A robot's turret turns 170° each way from straight ahead. This part hangs under the turret, opposite the front, and ends the travel by running against a fixed pin.

- The turret's flat underside is the datum. It has two M10 threads, 32 mm either side of the part's centre line, which lies at 130 mm radius.
- The pin stands straight ahead on the fixed base, at 130 mm radius, in a polyurethane sleeve 26 mm across with a 3 mm wall. The sleeve spans 21 to 41 mm below the underside, and the lug that holds the pin begins at 44 mm.
- Contact must come 1 to 3° past the 170°, on both sides.
- The drive can push with 1,200 N m.
- At full speed, 210° a second, the stretched arm brings about 400 J to the stop.
- A reducer of 111 mm radius turns with the turret, inside the part.
- 60 a year.

The push is 1,200 N m / 0.13 m = 9.2 kN, and the angle limits how wide the part may be. A stem 12 mm wide meets the sleeve when the centres are 6 + 13 = 19 mm apart. That is 8.4° at 130 mm radius, so travel ends at 171.6°. A 20 mm stem would stop the turret short of 170°.

So the stem is thin only where it must be. It reaches 39 mm down, which clears the lug by 5 mm, and the push acts about 30 mm down. From 20 mm upward a haunch 40 mm wide takes over. Counting only the 24 mm of its depth around the pin, the stem's root then sees 9,200 x 10 / 576 = 160 MPa, which C45 would bear. Carried thin up to the flange, it would see twice that.

That is the drive's steady push only. Against a fixed pin, the arm at full speed would break the part: even crushed flat, the sleeve's 3 mm would take 400 / 0.003 = 133 kN on average, and the stem's root would see 2,300 MPa. The stop has to give about 30 mm, which is 13° at this radius. Two dogs with a buffer each don't fit. From touching its own buffer to the end of the other way's stroke, a dog turns at least 342 + 13 = 355°, and the 5° left are only 11 mm for dog, buffer and holder.

So I've asked the base's designer to carry the pin in a slide. It rests within 1 mm of straight ahead, and gives 30 mm either way against a buffer. Only the pin and its sleeve may stand higher than the lug. One dog then serves both ways. The drive may still be pushing, which adds 9,200 x 0.03 = 280 J, so each buffer must take 680 J, with a force that rises evenly to 2 x 680 / 0.03 = 45 kN and no higher. That bends the 20 mm pin with 45,000 x 14 / 785 = 800 MPa, so the pin must be of the same hardened and tempered steel as the part. Until the base has this slide and the turret has the dowels described below, the stop holds the steady push only, and the robot mustn't turn faster than 10° a second, at which the arm brings just 400 x (10 / 210)² = 0.9 J.

The part is made for those 45 kN. The stem's root sees 45,000 x 10 / 576 = 780 MPa, so the steel is 42CrMo4, hardened and tempered to 1,200 MPa, which yields at about 1,000 MPa, and the root has a 1 mm radius. The push also tips the part, and pulls one screw with 45,000 x 30 / 52 = 26 kN, less than the 30 kN to which it is tightened.

Two M10 screws hold only about 9 kN by friction, so two hardened 12 mm dowels carry the push into the turret. They stand 17 mm farther out than the screws, 30 mm either side of the centre line, which is why the part is 40 mm deep. With the twist that this brings, each takes 26 kN. That is 26,000 / 113 = 230 MPa in shear and 26,000 / (12 x 22) = 98 MPa on the turret's aluminium, which both bear. I've asked the turret's designer for the two holes, 22 mm deep, and for a flat underside as far out as the part reaches, 158 mm from the axis.

The flange is 84 x 40 mm and 10 mm thick, with both screws and both dowels outside the haunch. The screw's 26 kN bends it with 26,000 x 12 / 667 = 470 MPa. All of it is milled from one block.

CAD program (CadQuery, mm):

```python
"""Stop dog, the way up it hangs. The turret's underside lies at z = 280, and the turret turns about x = y = 0."""

import cadquery as cq

CLEAR = {3: 3.4, 4: 4.5, 5: 5.5, 6: 6.6, 8: 9, 10: 11, 12: 13, 16: 18}

J1_STOP_AT = (130, 0)
TURRET_FACE = 280
DOG_AT, DOG, DOG_FOOT = (-J1_STOP_AT[0] - 8, 0), (40, 84), 241  # 42CrMo4, hardened and tempered to 1,200 MPa
DOG_STEPS = [(12, 260), (40, 270)]  # width and top of the stem, and of the haunch above it
DOG_ROOT = 1  # corner radius at the stem's root
DOG_SCREWS = [(-J1_STOP_AT[0], way * 64 / 2) for way in (1, -1)]
DOG_DOWELS = [(-J1_STOP_AT[0] - 17, way * 60 / 2) for way in (1, -1)]  # hardened, 12 x 32, pressed into the turret: they carry the push

(stem, stem_top), (haunch, haunch_top) = DOG_STEPS

result = (
    cq.Workplane("XY", origin=(*DOG_AT, DOG_FOOT))
    .rect(DOG[0], stem)
    .extrude(stem_top - DOG_FOOT)
    .faces(">Z")
    .workplane()
    .rect(DOG[0], haunch)
    .extrude(haunch_top - stem_top)
    .faces(">Z")
    .workplane()
    .rect(*DOG)
    .extrude(TURRET_FACE - haunch_top)
    .edges(
        cq.selectors.BoxSelector(
            (DOG_AT[0] - 1, -stem / 2 - 1, stem_top - 1),
            (DOG_AT[0] + 1, stem / 2 + 1, stem_top + 1),
        )
    )
    .fillet(DOG_ROOT)
    .copyWorkplane(cq.Workplane("XY", origin=(0, 0, TURRET_FACE)))
    .pushPoints(DOG_SCREWS)
    .hole(CLEAR[10])
    .pushPoints(DOG_DOWELS)
    .hole(12)
)
```
